All the electronics of a radio-controlled machine go on one carrier that lifts out in one piece. It stands on four rubber mounts, 20 mm across and 20 mm high, with M6 threads.

From the carrier's middle, x across and y rearward, the mounts are at x ±310, y −174 and +171. M4 fixings, in mm:
- motor controllers: x ±248, y −37 and 149
- control box: x ±88, y −124
- relay box: x ±83, y 46
- contactor: x ±38, y 158
- resistor: x ±33, y 101
- converter: x −155, y −149.5 and −58.5
- lift driver: x 155, y −152 and −56

Motor plugs rise from below at y −124, between x 254 and 302 on both sides. A battery that lifts out upward begins at y +221. In front, the two travel gearboxes stand higher than the carrier and reach back to y −196, between x 220 and 336 on both sides.

The whole load is 5 kg, with shocks of 5 g. Each controller sheds about 50 W. The bay is closed and fan-cooled. Twenty a year.

The carrier must also take heat away from the controllers, so I make it of 3 mm aluminium, 5052-H32, laser-cut and folded.

It is 660 × 382 mm. That holds every fixing. At the place that the brief gives, it would end 30 mm short of the battery, but only 5 mm short of the gearboxes. With its load it weighs about 7 kg, so 5 g fore and aft puts 86 N on each mount. In rubber of 55 Shore that is about 7 mm of shear, and mounts as tall as they are wide also bend, which makes it about 10 mm of sway: the tray would strike the gearboxes. Rubber of 70 Shore gives about 4.6 mm, which leaves hardly any gap. I therefore choose mounts of 70 Shore, and ask the hull's designer to set the two front brackets and the rear bearer, which carry them, 5 mm further rearward. The carrier is drawn for that place, with 10 mm in front and 25 mm to the battery. From its middle the motor plugs then rise at y −129, and their openings are cut there. The two long edges are folded down 18 mm. Over the 620 mm between mounts, 7 kg at 5 g would bend a flat sheet by about 18 mm; with the lips it is about 1.6 mm.

Four 6.6 mm holes take the mounts' bolts. The sixteen holes for the units are 5.4 mm, for M4 clinch nuts pressed in from below. The units can then be unscrewed from above without holding a nut.

Two openings of 70 × 64 mm with rounded corners lie over the motor plugs, so these can be reached and pulled while the tray stays in place.

CAD program (CadQuery, mm):

```python
"""Control tray. The origin is the middle of its top face; x runs rearward, and y runs across, toward the converter's side."""

import cadquery as cq

SIDES = (-1, 1)
AXLE_Y = (1385, 2485)
WALL_X = 354
GEAR_Y = sum(AXLE_Y) / 2
GEAR_HALF = 70
GEAR_PLATE_T = 6
GEAR_X = WALL_X - GEAR_PLATE_T - GEAR_HALF
MOTOR_AT = 130
TERMINAL_BOX = (45, 56, 18)
BEARER_Y = (2065, 2410)  # the mounts' places, which keep the tray 10 clear of the gearboxes
BEARER_Z = 545
MOUNT_X = 310
MOUNT_H = 20  # rubber of 70 Shore: softer mounts would let the tray strike the gearboxes
TRAY_W, TRAY_L, TRAY_T, TRAY_LIP, TRAY_Y, TRAY_HOLE = 660, 382, 3, 18, 2239, 70
TRAY_Z = BEARER_Z + MOUNT_H + TRAY_T
CONTROLLER, CONTROL_BOX, RELAY_BOX, RESISTOR = (170, 100, 55), (160, 120, 52), (150, 70, 40), (50, 16, 16)
CONTACTOR, CONVERTER, LIFT_DRIVER = (60, 50, 60), (75, 70, 32), (80, 60, 30)
EAR_OUT = 8
UNITS = {  # size; x across, y rearward and turn, in the machine's axes, where the tray's middle lies at y = TRAY_Y
    "Motor controller-1": (CONTROLLER, -248, 2295, 90), "Motor controller-2": (CONTROLLER, 248, 2295, 90),
    "Control box-1": (CONTROL_BOX, 0, 2115, 0), "Relay box-1": (RELAY_BOX, 0, 2285, 0),
    "Contactor-1": (CONTACTOR, 0, 2397, 0), "Precharge resistor-1": (RESISTOR, 0, 2340, 0),
    "Converter-1": (CONVERTER, -155, 2135, 90), "Lift driver-1": (LIFT_DRIVER, 155, 2135, 90)}
CLEAR = {3: 3.4, 4: 4.5, 6: 6.6, 8: 9, 10: 11, 12: 13.5, 14: 15.5, 16: 17.5}
CLINCH_HOLE = 5.4


def unit_place(name):
    size, x, y, turn = UNITS[name]
    return cq.Location((x, y, TRAY_Z), (0, 0, 1), turn)


UNIT_SCREWS = [(unit_place(name) * cq.Location((s * (unit[0][0] / 2 + EAR_OUT), 0, 0))).toTuple()[0]
               for name, unit in UNITS.items() for s in SIDES]

inside = (
    cq.Workplane("XY")
    .workplane(offset=-TRAY_T)
    .rect(TRAY_L - 2 * TRAY_T, TRAY_W)
    .extrude(-(TRAY_LIP - TRAY_T))
    .edges("|Y and >Z")
    .fillet(TRAY_T)
)

plug_holes = (
    cq.Sketch()
    .push([(GEAR_Y + MOTOR_AT + TERMINAL_BOX[0] - TRAY_Y, s * (GEAR_X - 6)) for s in SIDES])  # over the motors' plugs
    .rect(TRAY_HOLE - 6, TRAY_HOLE)
    .reset()
    .vertices()
    .fillet(10)
)

tray = (
    cq.Workplane("XY")
    .rect(TRAY_L, TRAY_W)
    .extrude(-TRAY_LIP)
    .edges("|Y and >Z")
    .fillet(2 * TRAY_T)
    .cut(inside)
    .pushPoints([(y - TRAY_Y, s * MOUNT_X) for y in BEARER_Y for s in SIDES])
    .hole(CLEAR[6])
    .pushPoints([(y - TRAY_Y, -x) for x, y, z in UNIT_SCREWS])
    .hole(CLINCH_HOLE)
    .cut(cq.Workplane("XY").placeSketch(plug_holes).extrude(-TRAY_T))
)

result = tray
```
